This plate is the body of a stage that slides a wafer cassette 225 mm in and out over a lift. Origin: middle of the wafer row; x right, y rearward.
- Underneath: rail 12 × 300 at x −95.5, y 3.5; rack 9 × 263 at x −75.5, y −6.6, meshing with a fixed pinion; runner 6 × 250 at x 78.5, y −19.5; stop dog 10 × 20 at x 70, y 131.5; 3 mm sensor pins at x −38.5, y −142.5 and 131; drag chain end at x 87, y 137.5.
- On top: flat nest plate, up to 188 wide, y −159.5 to 150.5, carrying 20 N; on it a cassette stop, whose two M5 screws reach through into this plate at x ±88, y 130.5.
- On the front edge: button hood 58 × 20, 14 high, at x 0, held by two M3 screws.
- Inside: wiring board 50 × 30, 10 high, at y 60.5, with leads to x ±87, the chain and a front button.
- Lift blades, 10 × 170, rise at x ±55, y 0, or y 225 with the stage out.
- Room: x ±108, y up to 155.5.
- Hand push 20 N; isopropanol wiping; 60 a year.

Nearly every part of the shuttle hangs on this plate, so I mill it from both faces of one 6061-T6 plate and anodise it.

The wiring board sets the thickness: an 11 mm pocket over a 4 mm floor makes 15 mm. The nest plate closes the pocket, and grooves 5 mm wide lead the sensor wires across the land behind the blade slots. A notch in the rear edge lets the cable turn down to the drag chain.

The blades get slots of 17 × 174 mm, with 3.5 mm at each face and 2 mm at each end. With the stage out they stand at its rear edge, which has notches 15.5 mm deep for them.

Gear mesh depends on the distance from rail to rack. Both are pushed against 4 mm dowels as they are screwed down, so nobody has to set it. Rack and runner are held by screws from above, with sunk heads, so the nest plate lies flat.

At 212 mm wide, the plate leaves 2 mm on either side.

CAD program (build123d, mm):

```python
"""Stage plate.

y = 0 lies 155.5 behind the middle of the wafer row, and z = 0 is the underside."""

from math import pi
from build123d import *

UP = (0, 0, 1)
DOWN = (0, 0, -1)
FRONT = (0, -1, 0)
SIDES = (-1, 1)
BELOW = (Align.CENTER, Align.CENTER, Align.MAX)
PITCH = {2: 0.4, 3: 0.5, 4: 0.7, 5: 0.8, 6: 1, 8: 1.25}
CLEAR = {2: 2.4, 3: 3.4, 4: 4.5, 5: 5.5, 6: 6.6, 8: 9}
COUNTERBORE = {3: 6.5, 4: 8, 5: 10, 6: 11}
SUNK = {m: m + 0.5 for m in COUNTERBORE}
LEAD_IN = 0.5
CUTTER_R = 3.5
DOWEL_D, DOWEL_L, DOWEL_OUT = 4, 10, 4  # ISO 2338; the last two only make the holes 7 deep. This plate takes dowels 4 x 8 that stand out 2, as the rail's carriages pass 3 under it
DOWEL_SEAT = DOWEL_OUT + 1
BATCH_Y = -155.5
ARM_X = 55
SHUTTLE_STROKE = 225
STAGE_HALF = 106
STAGE_FRONT = -322
STAGE_REAR = -2
STAGE_T = 15
STAGE_R = 6
STAGE_EDGE = 1
ARM_SLOT = (17, 174)
STAGE_POCKET, STAGE_POCKET_DEEP, GROOVE = (72, -228, -30), 11, 5
WIRE_X, WIRE_R, WIRE_TURN_X, WIRE_NOTCH, CROSS_GROOVE_Y, CABLE_GROOVE_Y, BUTTON_WIRE_X, BUTTON_WIRE_Z = 87, 9, 80, (15, 12), -44, -36, 8, 6.5
WIRE_SLEEVE = (3, 4, 16)
NEST_SCREWS = [(s * 57, y) for s in SIDES for y in (-251, -60)] + [(0, -240)]
BEAM_Y = -99
STOP_SCREW_X = 88
STOP_SCREW_Y = -25
HOOD_WALL = 4
HOOD_SCREW_X = 18.5
HOOD_SCREW_Z = 4.5
WIRE_WAYS = [
    (STAGE_POCKET_DEEP, [(BUTTON_WIRE_X, STAGE_POCKET[1] + GROOVE), (BUTTON_WIRE_X, STAGE_FRONT - HOOD_WALL + WIRE_SLEEVE[2])]),
    (GROOVE, [(-WIRE_X, BEAM_Y), (-WIRE_X, CROSS_GROOVE_Y), (WIRE_X, CROSS_GROOVE_Y), (WIRE_X, BEAM_Y)]),
    (GROOVE, [(STAGE_POCKET[0] / 2 - WIRE_R, CABLE_GROOVE_Y), (WIRE_TURN_X, CABLE_GROOVE_Y), (WIRE_TURN_X, STAGE_REAR - GROOVE)]),
]
RAIL_X = -95.5
RAIL_Y = -152
RAIL_PITCH = 25
RAIL_HOLES = 12
RAIL_W = 12
RAIL_SCREW_DY = [(k - (RAIL_HOLES - 1) / 2) * RAIL_PITCH for k in range(RAIL_HOLES)]
MODULE = 1
PINION_TEETH = 24
PINION_R = MODULE * PINION_TEETH / 2
MOTOR_X = -60
MOTOR_Y = -274
RACK_X = MOTOR_X - PINION_R
RACK_BACK = 8
RACK_Y = MOTOR_Y + SHUTTLE_STROKE - 36 * pi * MODULE
RACK_SCREW_DX, STRIP_SCREW_DY = -4.5, (-105, -35, 35, 105)
STAGE_DOWELS = ([(RAIL_X + (RAIL_W + DOWEL_D) / 2, RAIL_Y + RAIL_SCREW_DY[k]) for k in (1, -2)]
                + [(RACK_X - RACK_BACK - DOWEL_D / 2, RACK_Y + STRIP_SCREW_DY[k]) for k in (0, -1)])
RUNNER_X = 78.5
RUNNER_Y = -175
DOG_X = 70
DOG_Y = -24
DOG_SCREW_DY = 5
FLAG_X = -38.5
FLAG_PIN = (3, 16)
SLOT_SENSOR_Y = (-249.5, -298)
FLAG_Y = (SLOT_SENSOR_Y[0] + SHUTTLE_STROKE, SLOT_SENSOR_Y[1])
CHAIN_END, CHAIN_SCREW_DX = (20, 10, 2.5), (8.5, 15.5)
STAGE_CHAIN_X = 87
CHAIN_Y = -23
STAGE_CHAIN_SCREWS = [(STAGE_CHAIN_X + dx, CHAIN_Y + CHAIN_END[1] / 2) for dx in CHAIN_SCREW_DX]
STAGE_BOARD_Y = -95
STAGE_BOARD_HOLES = [(s * 19, -8) for s in SIDES]


def on(way, points):
    """Places on a face that looks along way."""
    return [Plane(origin=point, z_dir=way).location for point in points]


def span(u0, u1, v0, v1, radius=0, mode=Mode.ADD):
    """A rectangle between its edges, in the open sketch."""
    with Locations(((u0 + u1) / 2, (v0 + v1) / 2)):
        if radius:
            RectangleRounded(abs(u1 - u0), abs(v1 - v0), radius, mode=mode)
        else:
            Rectangle(abs(u1 - u0), abs(v1 - v0), mode=mode)


def bored(places, d, depth):
    with Locations(*places):
        Cylinder(d / 2, depth, align=BELOW, mode=Mode.SUBTRACT)


def tapped(places, m, depth):
    """A blind thread, drilled two pitches deeper."""
    bored(places, m, depth)
    bored(places, m - PITCH[m], depth + 2 * PITCH[m])


def seat(places, d, depth):
    """A reamed or bored hole with a lead-in."""
    bored(places, d, depth)
    with Locations(*places):
        Cone(d / 2, d / 2 + LEAD_IN, LEAD_IN, align=BELOW, mode=Mode.SUBTRACT)


def dowelled(places, pressed=False):
    seat(places, DOWEL_D, DOWEL_L - DOWEL_OUT + 1 if pressed else DOWEL_SEAT)


def counterbored(places, m, depth):
    bored(places, CLEAR[m], depth)
    bored(places, COUNTERBORE[m], SUNK[m])


def arm_slots(depth):
    """Where the arms rise: slots with the stage in, notches in its rear edge with the stage out."""
    with BuildSketch() as slots:
        with Locations(*[(s * ARM_X, BATCH_Y + out) for s in SIDES for out in (0, SHUTTLE_STROKE)]):
            RectangleRounded(*ARM_SLOT, CUTTER_R)  # round corners
    extrude(slots.sketch, amount=depth, mode=Mode.SUBTRACT)


def strip_screws():
    return [(RACK_X + RACK_SCREW_DX, RACK_Y + dy) for dy in STRIP_SCREW_DY] + [(RUNNER_X, RUNNER_Y + dy) for dy in STRIP_SCREW_DY]


def wire_way(corners):
    with BuildLine(mode=Mode.PRIVATE) as middle:
        if len(corners) > 2:
            FilletPolyline(*corners, radius=WIRE_R)
        else:
            Line(*corners)
    return middle.wire()


def stage_pocket():
    wide, front, rear = STAGE_POCKET
    with BuildSketch(Plane.XY.offset(STAGE_T), mode=Mode.PRIVATE) as pocket:
        span(-wide / 2, wide / 2, front, rear, 8)
    return pocket.sketch


def top(points):
    return on(UP, [(x, y, STAGE_T) for x, y in points])

with BuildPart() as stage:
    with BuildSketch() as outline:
        span(-STAGE_HALF, STAGE_HALF, STAGE_FRONT, STAGE_REAR)
        fillet(outline.vertices().group_by(Axis.Y)[0], STAGE_R)
        with Locations(((WIRE_TURN_X + STAGE_CHAIN_X) / 2, STAGE_REAR)):  # where the cable turns under
            RectangleRounded(WIRE_NOTCH[0], 2 * WIRE_NOTCH[1], CUTTER_R, mode=Mode.SUBTRACT)
    extrude(amount=STAGE_T)
    arm_slots(STAGE_T)
    chamfer(stage.faces().sort_by(Axis.Z)[-1].outer_wire().edges(), STAGE_EDGE)
    extrude(stage_pocket(), amount=-STAGE_POCKET_DEEP, mode=Mode.SUBTRACT)  # board pocket and wire ways under the nest
    for deep, corners in WIRE_WAYS:
        with BuildSketch(Plane.XY.offset(STAGE_T)):
            make_face(wire_way(corners).offset_2d(GROOVE / 2).edges())
        extrude(amount=-deep, mode=Mode.SUBTRACT)
    bored(on(FRONT, [(BUTTON_WIRE_X, STAGE_FRONT, BUTTON_WIRE_Z)]), *WIRE_SLEEVE[1:])
    bored(on(DOWN, [(x, STAGE_BOARD_Y + y) for x, y in STAGE_BOARD_HOLES]), 3, STAGE_T)
    tapped(on(DOWN, STAGE_CHAIN_SCREWS), 3, 8)
    bored(top(NEST_SCREWS), 3, STAGE_T)
    bored(top([(s * STOP_SCREW_X, STOP_SCREW_Y) for s in SIDES]), 5, STAGE_T)
    counterbored(top(strip_screws()), 3, STAGE_T)
    tapped(on(DOWN, [(RAIL_X, RAIL_Y + dy) for dy in RAIL_SCREW_DY] + [(DOG_X, DOG_Y + t * DOG_SCREW_DY) for t in SIDES]), 3, 8)
    bored(on(DOWN, [(FLAG_X, y) for y in FLAG_Y]), FLAG_PIN[0], FLAG_PIN[1] / 2 + 1)
    dowelled(on(DOWN, STAGE_DOWELS), pressed=True)
    tapped(on(FRONT, [(s * HOOD_SCREW_X, STAGE_FRONT, HOOD_SCREW_Z) for s in SIDES]), 3, 8)

result = stage.part
```
